Two grab shells hang on parallel hinges 380 mm apart and must open together, 70 degrees each in opposite directions.
- The part sits on a 180 mm round boss about the hinge axis (datum), against the shell's arm; both are weldable steel.
- A fork cheek stands 50 mm from the arm's face.
- A 20 mm dowel in the arm sets its angle: 125 mm from the axis, 42.6 degrees above the line to the other hinge with the shells shut.
- It carries no drive torque, only the difference between the two shells.
- Cargo dust gets in, and the hinges have some play.
- One pattern should serve both shells and both ends; 160 a year.

Equal and opposite swing means equal pitch circles of 190 mm radius. Dust and hinge play call for coarse teeth, so I take module 20, 19 teeth to the full circle, with 2 mm of backlash. Seventy degrees is 3.7 pitches; seven teeth cover that with at least half a pitch to spare at each end.

The dowel sits 2.25 pitches from the mesh. With the tooth row's middle a quarter pitch past the dowel's line, a segment turned over meshes with its twin, so one pattern does for all four places.

It is 40 mm thick, which leaves 10 mm to the fork. S355 is enough for an occasional load and welds to the arm. The blank is cut oversize, then teeth, bore and dowel hole are milled in one set-up so that they agree. Tooth roots have 7.5 mm radii, and four 7 mm holes take the hold-down screws.

The part in build123d (millimetres):

```python
"""Gear segment."""

import math
from build123d import *

HINGE = Vector(190, 2100)
FIT_UP = 0.2
BOSS_D = 180
GEAR_TEETH, SEGMENT_TEETH, GEAR_T, BACKLASH, GEAR_BACK_R, ROOT_R = 19, 7, 40, 2, 130, 7.5  # module 20, keeps the shells in step
DOWEL_D = 20
DOWEL_R = 125
TOOLING_D = 7  # holes for the mill's hold-down screws


def polar(radius, degrees):
    return Vector(radius * math.cos(math.radians(degrees)), radius * math.sin(math.radians(degrees)))


def heading(v):
    return math.degrees(math.atan2(v.Y, v.X))


def tangent_point(centre, radius, point, side):
    reach = Vector(point) - Vector(centre)
    return Vector(centre) + polar(radius, heading(reach) + side * math.degrees(math.acos(radius / reach.length)))


def holes(d, places):
    with Locations(*places):
        Circle(d / 2, mode=Mode.SUBTRACT)


def trace_teeth(pitch_r, teeth, count, backlash):
    """A row of involute teeth whose middle lies a quarter pitch past the x axis, so that it meshes with its twin turned over; gives the row's two ends."""
    module, pitch = 2 * pitch_r / teeth, 360 / teeth
    base_r, tip_r, root_r = pitch_r * math.cos(math.radians(20)), pitch_r + module, pitch_r - 1.25 * module
    involute = lambda r: math.degrees(math.sqrt(max(r * r / base_r ** 2 - 1, 0)) - math.acos(min(base_r / r, 1)))
    half = lambda r: pitch / 4 - math.degrees(backlash / 4 / pitch_r) + involute(pitch_r) - involute(r)
    angles = [(k - (count - 1) / 2 + 0.25) * pitch for k in range(count)]
    for a in angles:
        for side in (-1, 1):
            flank = [polar(r, a + side * half(r)) for r in (root_r, base_r, pitch_r + module / 5, tip_r)]
            Line(*flank[:2])
            ThreePointArc(*flank[1:])
        Line(polar(tip_r, a - half(tip_r)), polar(tip_r, a + half(tip_r)))
    for a, b in zip(angles, angles[1:]):
        Line(polar(root_r, a + half(root_r)), polar(root_r, b - half(root_r)))
    return polar(root_r, angles[0] - half(root_r)), polar(root_r, angles[-1] + half(root_r))


GEAR_TOOLING = [tuple(polar(110, a))[:2] for a in (45, 135, 225, 315)]

with BuildPart() as gear:
    with BuildSketch() as outline:
        with BuildLine():
            first, last = trace_teeth(HINGE.X, GEAR_TEETH, SEGMENT_TEETH, BACKLASH)
            back = tangent_point((0, 0), GEAR_BACK_R, last, 1), tangent_point((0, 0), GEAR_BACK_R, first, -1)
            Line(last, back[0])
            ThreePointArc(back[0], (first + last).normalized() * -GEAR_BACK_R, back[1])
            Line(back[1], first)
        make_face()
        fillet([v for v in outline.vertices() if abs(Vector(v).length - first.length) < 0.1], ROOT_R)
        Circle((BOSS_D + FIT_UP) / 2, mode=Mode.SUBTRACT)
        holes(DOWEL_D, [(DOWEL_R, 0)])
        holes(TOOLING_D, GEAR_TOOLING)
    extrude(amount=GEAR_T)

result = gear.part
```
